This socket sits in the wall of a pump unit and receives the plug of an air hose. The wall is 3 mm thick and splits through the socket's 11.7 mm hole; above and below the split, both its faces lean inward by 4°. From the wall's outer face the socket may stand out by 2 mm. The plug's nose is 7.8 mm across and 9 mm long, with a greased 5 x 2 mm O-ring centred 5.5 mm from its shoulder, in a groove 5 mm across. It must seal from -30 to 65 kPa and let go at about 15 N if someone trips over the hose. Inside, a tube of 6 mm outside and 4 mm bore leads on. 20,000 a year.

The plug has to click in and still let go, so I use the O-ring as the catch. The bore is 8.4 mm, which squeezes the ring by 15%. In front of it a bead narrows the bore to 8.1 mm and ends 4 mm in, just ahead of the ring. Its back is a ramp, so that a pull brings the ring out; the 15 N is an estimate to be tested. A flared mouth leads the plug in.

Two 15 mm flanges trap the socket when the housing closes, without screws. Between them are 3.8 mm for a 3 mm wall, because the leaning inner face comes in by 0.5 mm at the flange's edge. A barb takes the tube.

Acetal lets the greased ring slide, and stretches enough to strip the bead off the core: 0.3 mm on 8.1 mm is under 4%. Two slides form the groove and barb, and open first to give it room.

CAD program (FreeCAD, mm):

```python
"""Air socket. y runs into the pump unit from the outer flange's face; the wall's outer face lies at y = 1.5."""

import FreeCAD as App
import Part
from FreeCAD import Vector

BARB_L, BARB_SHANK, BARB_D, BARB_NOSE, BARB_BORE = 6.5, 4.5, 4.9, 4, 2.1
SOCKET_BORE, SOCKET_D, SOCKET_FLANGE, SOCKET_FLANGE_T, SOCKET_DEPTH = 8.4, 11.4, 15, 1.5, 9.5
DETENT_D, DETENT_FROM, DETENT_TO, DETENT_RAMP = 8.1, 2, 3.4, 0.6  # the greased O-ring clicks in behind this bead; the air pushes the plug with 3.6 N
CASE_WALL = 3


def turned(profile):
    """A solid of revolution from corners (radius, height), about Y."""
    points = [Vector(r, y, 0) for r, y in profile]
    face = Part.Face(Part.makePolygon(points + points[:1]))
    return face.revolve(Vector(0, 0, 0), Vector(0, 1, 0), 360)


def barb_line(root):
    """Hose barb for a 6 x 4 tube, as corners (radius, height)."""
    return [(BARB_SHANK / 2 + 0.06, root), (BARB_SHANK / 2, root + BARB_L - 3.5), (BARB_D / 2, root + BARB_L - 3), (BARB_NOSE / 2, root + BARB_L)]


SOCKET_INNER, SOCKET_ROOT = SOCKET_FLANGE_T + CASE_WALL + 0.8, SOCKET_DEPTH + 1.5

flange, body, seat, bore = SOCKET_FLANGE / 2, SOCKET_D / 2, SOCKET_BORE / 2, BARB_BORE / 2
back, end = SOCKET_INNER + SOCKET_FLANGE_T, SOCKET_ROOT + BARB_L
socket = turned([(0, 0), (flange - 0.5, 0), (flange, 0.5), (flange, SOCKET_FLANGE_T), (body, SOCKET_FLANGE_T), (body, SOCKET_INNER),
                 (flange, SOCKET_INNER), (flange, back), (body, back), (body - 0.1, SOCKET_ROOT), *barb_line(SOCKET_ROOT), (0, end)])
socket = socket.cut(turned([(0, 0), (seat + 0.6, 0), (DETENT_D / 2, DETENT_FROM), (DETENT_D / 2, DETENT_TO), (seat, DETENT_TO + DETENT_RAMP),
                            (seat, SOCKET_DEPTH), (bore, SOCKET_DEPTH), (bore, end), (0, end)]))

result = socket
Part.show(result)
```
